The upper front of a household dock cabinet is a decorative panel, 383.4 × 201 × 2.6 mm with square corners, that needs a carrier with a bright, metallic-looking border, set flush round it. With x from the centre, y back from the cabinet's front and z up from the floor, the carrier fits between corner posts at x ±197 and above a lower panel that ends at z 293.2; it may use a bulkhead at y 10 to 13.5 whose top edge is at z 293, and a flange with its underside at z 487 and 3.4 mm holes at x −170, 0 and 170, y 17.5, through which 2.9 mm screws rise from below into the cabinet's top rail. Hands lean on the panel, and the wall of a water-tank well stands about 27 mm behind the front plane; the decorative panel has a gate stub at its middle, x 0, z 400, and 200,000 carriers are wanted yearly.

A bright border on a moulded part means plating, and ABS takes chrome well, so the carrier is moulded in ABS and plated 25 µm thick.

The frame is 393.4 mm wide, which leaves 0.3 mm to each post. Its front recess is 2.6 mm deep, for the panel to lie flush, and a 2 mm deep bevel at 30° catches the light. The recess's corners are rounded to only 0.4 mm, because the panel's are square and have just 0.2 mm of play: a radius of 1 mm would foul them by up to 0.2 mm and hold the panel proud. Behind the panel a 2.4 mm web closes the frame, with a 10 mm hole for the gate stub.

Three hooks along the bottom drop behind the bulkhead. Three tabs at the top lie under the flange and take its screws, so no fastener shows. The web spans almost 400 mm and would give under a hand. Four props, 2.4 × 16 mm, therefore reach back to within 0.3 mm of the well's wall. Everything draws along y except the tab holes, which need side pins.

The model, in CadQuery:

```python
"""Panel frame."""

import math
import cadquery as cq

DRAFT, DEEP = 1.0, 0.6  # degrees: usual, and on deep walls and holes
SMALL, MEDIUM, LARGE = 2.2, 2.9, 3.5  # thread-forming screws
CLEAR = {SMALL: 2.6, MEDIUM: 3.4, LARGE: 4.1}
PANEL_Z = 294
PANEL_TOP = 505
PANEL_HALF = 196.7
PANEL_PROUD = 6
PANEL_BACK = 14
PANEL_RIM = 5
WELL_Y = (26, 196)
FLANGE_Z = 490
FRAME_PROPS, FRAME_HOOKS = [(x, z) for x in (-100, 100) for z in (320, 400)], (-184, 72, 184)
RAIL_SCREWS = [(x, 17.5) for x in (-170, 0, 170)]


def lean(depth, draft=DEEP):
    return depth * math.tan(math.radians(draft))


PANEL_MID = (PANEL_Z + PANEL_TOP) / 2
PANEL_GATE = (0, 400)


def grown(by, r):
    """The panel's outline, grown by a margin, with rounded corners."""
    return (
        cq.Sketch()
        .rect(2 * (PANEL_HALF + by), PANEL_TOP - PANEL_Z + 2 * by)
        .vertices()
        .fillet(r)
    )


def frontward(y, z):
    """A workplane at y that faces the front, centred at height z."""
    return cq.Workplane("XZ", origin=(0, y, z))


def backward(y, z):
    """A workplane at y that faces the back, centred at height z."""
    return cq.Workplane(cq.Plane(origin=(0, y, z), xDir=(1, 0, 0), normal=(0, 1, 0)))


def well_front(z):
    """Where the well's front wall stands at height z."""
    return WELL_Y[0] + lean(FLANGE_Z - 3 - z)


front = -PANEL_PROUD
depth = PANEL_BACK - front - 2
body = frontward(PANEL_BACK, PANEL_MID).placeSketch(grown(0, 1.5)).extrude(depth, taper=DEEP)

# the bright bevel
bevel = frontward(front + 2, PANEL_MID).placeSketch(grown(-lean(depth), 1.3)).extrude(2, taper=30)
body = body.union(bevel)

# clears the lined panel's square corners
recess = backward(front, PANEL_MID).placeSketch(grown(-PANEL_RIM + 0.2, 0.4)).extrude(2.6, taper=DRAFT)
body = body.cut(recess)

hollow = (
    frontward(PANEL_BACK, PANEL_MID)
    .placeSketch(grown(-2.8, 1))
    .extrude(PANEL_BACK - front - 5, taper=DEEP)
)
body = body.cut(hollow)

# clears the lined panel's gate
gate = backward(front + 2, PANEL_GATE[1]).circle(10 / 2).extrude(4, taper=DEEP)
body = body.cut(gate)

# The rail's screws hold its tabs under the well's flange, its hooks drop behind the bulkhead, and its props stand on the well
root = front + 5
margin = lean(RAIL_SCREWS[0][1] - root)  # the tabs are 2.96 thick at their screws
tabs = (
    backward(root, FLANGE_Z - 4.52)
    .pushPoints([(x, 0) for x, y in RAIL_SCREWS])
    .rect(12 + 2 * margin, 2.96 + 2 * margin)
    .extrude(23 - root, taper=DEEP)
)
body = body.union(tabs)

screw_holes = (
    cq.Workplane("XY", origin=(0, 0, FLANGE_Z - 7))
    .pushPoints(RAIL_SCREWS)
    .circle(CLEAR[MEDIUM] / 2)
    .extrude(5)
)
body = body.cut(screw_holes)

hooks = (
    backward(PANEL_BACK, PANEL_Z - 1.7)
    .pushPoints([(x, 0) for x in FRAME_HOOKS])
    .rect(12, 8.6)
    .extrude(2.6, taper=DRAFT)
)
body = body.union(hooks)

for x, z in FRAME_PROPS:
    prop = (
        backward(root, z)
        .center(x, 0)
        .rect(2.4, 16)
        .extrude(well_front(z + 8) - 0.3 - root, taper=DEEP)
    )
    body = body.union(prop)

result = body
```
